Cables enter a steel busbar box through a long window in its top and another in its bottom, each closed by a flat plate, and this part seals the joint between plate and box to IP42, indoors at -5 to 40 °C. The plate is 175 × 868 mm with corners of 6, the window 133 × 842 with corners of 25, and both share one centre; fourteen M6 screws, in two rows 153 apart with seven at 134 pitch, each pass through a steel spacer 12 across and 2 thick that sets the gap and earths the plate. Fitters take the plate off to fit glands, and the loose spacers shouldn't drop into the box when they do; yearly need, 2,000.

The spacers fix the gap at 2, so the seal only has to fill it, whatever torque the screws get. I use soft EPDM foam 3 thick, squeezed by a third.

It is a single frame with the plate's outline and the window's opening. Strips would leave joints at the corners, and on top of the box drips could find them. Outline, window and holes are die cut in one stroke, so the holes always agree with the edges.

The fourteen holes are 11.5 for spacers of 12. The foam grips each spacer and keeps it when the plate comes off. The long sides are 21 wide, which leaves foam on both sides of every spacer: about 4 towards the window and 5 towards the outside. The short sides have no screws of their own and are 13 wide.

The part in CadQuery (millimetres):

```python
"""Gland gasket."""

import cadquery as cq

GLAND_PLATE = (175, 868)
GLAND_WINDOW = (133, 842)
GLAND_CORNER = 6
WINDOW_CORNER = 25  # spreads the cables' weight into the panel
GLAND_SCREWS = (153, 134, 2, 7)  # pitches and counts
GLAND_GASKET, GLAND_GASKET_FITTED = 3, 2  # as cut and as squeezed
GLAND_SPACER = (6.4, 12, GLAND_GASKET_FITTED)  # a stop at each screw, which also earths the plate
SPACER_GRIP = 0.5  # the foam keeps the spacers when the plate is off

window = (
    cq.Workplane("XY")
    .box(*GLAND_WINDOW, GLAND_GASKET, centered=(True, True, False))
    .edges("|Z")
    .fillet(WINDOW_CORNER)
)

gasket = (
    cq.Workplane("XY")
    .box(*GLAND_PLATE, GLAND_GASKET, centered=(True, True, False))
    .edges("|Z")
    .fillet(GLAND_CORNER)
    .cut(window)
    .faces(">Z")
    .workplane(origin=(0, 0, 0))
    .rarray(*GLAND_SCREWS)
    .hole(GLAND_SPACER[1] - SPACER_GRIP)
)

result = gasket
```
